- Two of these grey discs close the round ear openings of a toy robot's head, 200,000 a year.
- The head's front and back halves meet on a plane through the ear's axis, and are screwed together after the cap is in.
- Datum: the inner face of a groove inside the opening, measured outward along the axis.
- Groove: 17.8 mm across, from 0 to 1.3.
- Hole outside the groove: 15.2 across, out to the head's surface at about 2.8. Hole inside it: 15 across.
- The cap should stand visibly proud, by up to 4 mm.
- A child can get fingernails on it: 67 N outward for ten seconds.

Since the head closes round the cap, it needs no glue or clip. A flange 17.6 mm across and 1.2 thick lies in the groove and is trapped when the halves meet. To pull the cap out, 67 N would have to shear the flange along π × 15 × 1.2 = 57 mm², about 1.2 MPa.

The 15 mm body passes the hole with 0.1 a side. Its rim stands about 1.4 proud of the head, and a shallow dome 11.6 across rises a further 1.8, set off by a fine step. The back is hollow, leaving about 1.4 of wall, and 0.8 at the step, so the dome doesn't sink. The part is round about its axis and can go in at any angle. It is moulded in grey ABS and gated on the flange, where the head hides the mark.

The part in build123d (millimetres):

```python
"""Ear cap."""

from build123d import *

EAR_CAP_D, EAR_FLANGE, EAR_FLANGE_T, EAR_CAP_H, EAR_DOME_D, EAR_DOME_H = 15, 17.6, 1.2, 4.2, 11.6, 1.8

r, dome, top = EAR_CAP_D / 2, EAR_DOME_D / 2, EAR_CAP_H
with BuildPart() as cap:
    with BuildSketch(Plane.XZ):
        with BuildLine():
            Polyline((r - 1.5, top - 1.4), (r - 1.4, 0), (EAR_FLANGE / 2, 0), (EAR_FLANGE / 2, EAR_FLANGE_T), (r, EAR_FLANGE_T), (r - 0.05, top - 0.6),
                     (r - 0.6, top), (dome + 0.4, top), (dome + 0.3, top - 0.3), (dome, top - 0.3))
            TangentArc((0, top + EAR_DOME_H), (dome, top - 0.3), tangent=(1, 0))
            Line((0, top + EAR_DOME_H), (0, top + EAR_DOME_H - 1.4))
            TangentArc((0, top + EAR_DOME_H - 1.4), (r - 1.5, top - 1.4), tangent=(1, 0))
        make_face()
    revolve(axis=Axis.Z)

result = cap.part
```
